- Core of a micro servo's slip clutch, and the last pinion before the output. It turns on a fixed steel pin of 1.16 mm.
- Heights along the pin: the gear below ends at -0.05 mm; the case's upper boss starts at 7.05 mm.
- A brass spring seat lies at 0: hole 2.3 mm, 0.6 mm high in the middle, with a hollow below it 0.25 mm deep and at least 3 mm across. It must be held for good against 9 N downward.
- The clutch wheel slides on this piece: bore 2.63 mm, upper cup 7.3 mm across. Its 36 upward face teeth start at 2.0 mm, are 0.4 mm high if sharp, and begin at radius 2.9 mm.
- Output gear: 23 teeth, module 0.4, pressure angle 22.5°, shift -0.35, 6.0 mm away, underside at 3.25 mm; ratio 23:7.
- At slip: 55 N mm, and 39 N on the output's teeth.
- 500,000 a year, greased, indoors.

Thirty-nine newtons on a 7-tooth pinion is the hardest tooth load in the servo, hence PA6-GF30. The teeth run 3.95 mm, right up to the case's boss, which spreads the load to about 10 N per mm of contact. Their roots leave 0.47 mm round the 1.19 mm bore.

Pinion, flange and shank are one moulding, so the torque crosses no joint. The flange is 7.22 mm across and steadies the wheel's cup with 0.08 mm of play. Its 36 face teeth stop at radius 3.55 mm, short of the cup's wall. Inside them a boss thickens the flange by 0.25 mm.

The spring seat goes on a 2.3 mm spigot, against the 2.6 mm shank. The spigot's end is then hot-staked into the seat's hollow as a head 2.9 mm across, which needs no extra piece and doesn't stand proud. Inside the spigot the bore opens to 1.3 mm, so that staking can't pinch the pin.

CAD program (FreeCAD, mm):

```python
"""Clutch pinion. The last stage's pinion, the flange with the face teeth, and the shank that carries wheel and collar
Its spigot is hot-staked over the collar: the tool has a pilot in the bore, and stops on the collar's flange.
It is drawn as staked. As moulded, the spigot is straight, 2.3 outside and 1.3 inside, and reaches down to z = -0.22 to give the head its material."""

import FreeCAD as App
import Part
from FreeCAD import Vector
from math import acos, atan2, cos, degrees, pi, radians, sin, tan

deck_z = 16.4
stage_4 = (0.4, 7, 23, 0.35, 1.18)
pressure_angle, backlash, root_round = 22.5, 0.03, 0.4  # degrees, mm, modules
pinion_addendum = 0.9
running_play = 0.03
thrust_play = 0.05
pin_d = 1.16
pin_boss_h = 0.2
upper_boss_z = 26.25
pin_bore_d = pin_d + running_play
gear_1_z = deck_z + pin_boss_h + thrust_play
gear_1_l = 2.5
clutch_z, clutch_web, cup_d, flange_play = gear_1_z + gear_1_l + thrust_play, 0.6, 7.3, 0.08
waves, wave_h, wave_r, wave_floor, wave_inner_r, wave_outer_r = 36, 0.4, 0.1, 0.03, 2.9, 3.55
flange_boss_d = 5.6
flange_boss_h = 0.25
clutch_flange_t = 0.65
shank_d = 2.6
spigot_d = 2.3
relief_d = 1.3
collar_rise = 0.25
collar_flange_t = 0.35
collar_l = collar_flange_t + collar_rise
stake_d = 2.9
spring_fitted = 1.05
spring_z = clutch_z + collar_flange_t
wave_z = spring_z + spring_fitted + clutch_web
clutch_pinion_z = wave_z + wave_h + clutch_flange_t
X, Z = Vector(1, 0, 0), Vector(0, 0, 1)


def polar(r, angle, z):
    return Vector(r * cos(angle), r * sin(angle), z)


def teeth(z, module, count, shift, addendum, dedendum, turn, thinner=0):
    """Involute spur teeth with fully rounded roots, at height z; the first tooth points along turn (radians)."""
    alpha = radians(pressure_angle)
    pitch_r = module * count / 2
    base_r, tip_r, root_r = pitch_r * cos(alpha), pitch_r + module * (shift + addendum), pitch_r + module * (shift - dedendum)
    start_r = max(base_r, root_r + root_round * module)

    def half(r):
        roll = acos(base_r / r)
        return (pi / 2 + 2 * shift * tan(alpha) - (backlash / 2 + thinner) / module) / count + tan(alpha) - alpha - tan(roll) + roll

    def spline(points):
        curve = Part.BSplineCurve()
        curve.interpolate(points)
        return curve.toShape()

    flank = [(r, half(r)) for r in (start_r + share * (tip_r - start_r) for share in (0, 0.1, 0.35, 0.65, 1))]
    step = 2 * pi / count
    rise, fall = [polar(r, turn - h, z) for r, h in flank], [polar(r, turn + h, z) for r, h in flank[::-1]]
    tooth = [
        spline(rise),
        Part.Arc(rise[-1], polar(tip_r, turn, z), fall[0]).toShape(),
        spline(fall),
        Part.Arc(fall[-1], polar(root_r, turn + step / 2, z), polar(start_r, turn + step - half(start_r), z)).toShape(),
    ]
    outline = [edge.rotated(Vector(), Z, degrees(k * step)) for k in range(count) for edge in tooth]
    return Part.Face(Part.Wire(outline))


def pinion_teeth(z, stage):
    """A stage's pinion, with a tooth toward +X."""
    return teeth(z, stage[0], stage[1], stage[3], pinion_addendum, stage[4], 0)


def wave_section(r):
    """A face tooth of the clutch, cut across at radius r. It widens with r, so that its flanks are screw faces."""
    half = r * tan(pi / waves) * (1 - wave_floor / wave_h)
    slope = atan2(wave_h - wave_floor, half)
    centre_z = wave_h - wave_r / cos(slope)
    round_y, round_z = wave_r * sin(slope), centre_z + wave_r * cos(slope)
    left, right = Vector(r, -half, wave_floor), Vector(r, half, wave_floor)
    round_left, round_right = Vector(r, -round_y, round_z), Vector(r, round_y, round_z)
    return Part.Wire([
        Part.LineSegment(left, right).toShape(),
        Part.LineSegment(right, round_right).toShape(),
        Part.Arc(round_right, Vector(r, 0, centre_z + wave_r), round_left).toShape(),
        Part.LineSegment(round_left, left).toShape(),
    ])


def wave_ring(outer_r):
    """The clutch's face teeth. Sharp, they would reach from z = 0 to wave_h."""
    tooth = Part.makeLoft([wave_section(wave_inner_r), wave_section(outer_r)], True, True)
    return [tooth.rotated(Vector(), Z, k * 360 / waves) for k in range(waves)]


flange_z, teeth_z, length = wave_z + wave_h - clutch_z, clutch_pinion_z - clutch_z, upper_boss_z - thrust_play - clutch_z
pinion = Part.makeCylinder(stake_d / 2, collar_rise).multiFuse([
    Part.makeCylinder(spigot_d / 2, collar_l),
    Part.makeCylinder(shank_d / 2, teeth_z - collar_l, Vector(0, 0, collar_l)),
    Part.makeCylinder((cup_d - flange_play) / 2, clutch_flange_t + wave_floor, Vector(0, 0, flange_z - wave_floor)),
    Part.makeCylinder(flange_boss_d / 2, flange_boss_h, Vector(0, 0, flange_z - flange_boss_h)),
    pinion_teeth(teeth_z, stage_4).extrude(Vector(0, 0, length - teeth_z)),
]).removeSplitter()
pinion = pinion.cut(Part.makeCylinder(pin_bore_d / 2, length))
pinion = pinion.cut(Part.makeCylinder(relief_d / 2, collar_l))  # staking can't close the running bore
face_down = App.Placement(Vector(0, 0, flange_z), App.Rotation(X, 180) * App.Rotation(Z, 180 / waves))
pinion = pinion.multiFuse([tooth.transformed(face_down.toMatrix()) for tooth in wave_ring(wave_outer_r)]).removeSplitter()

result = pinion
Part.show(result)
```
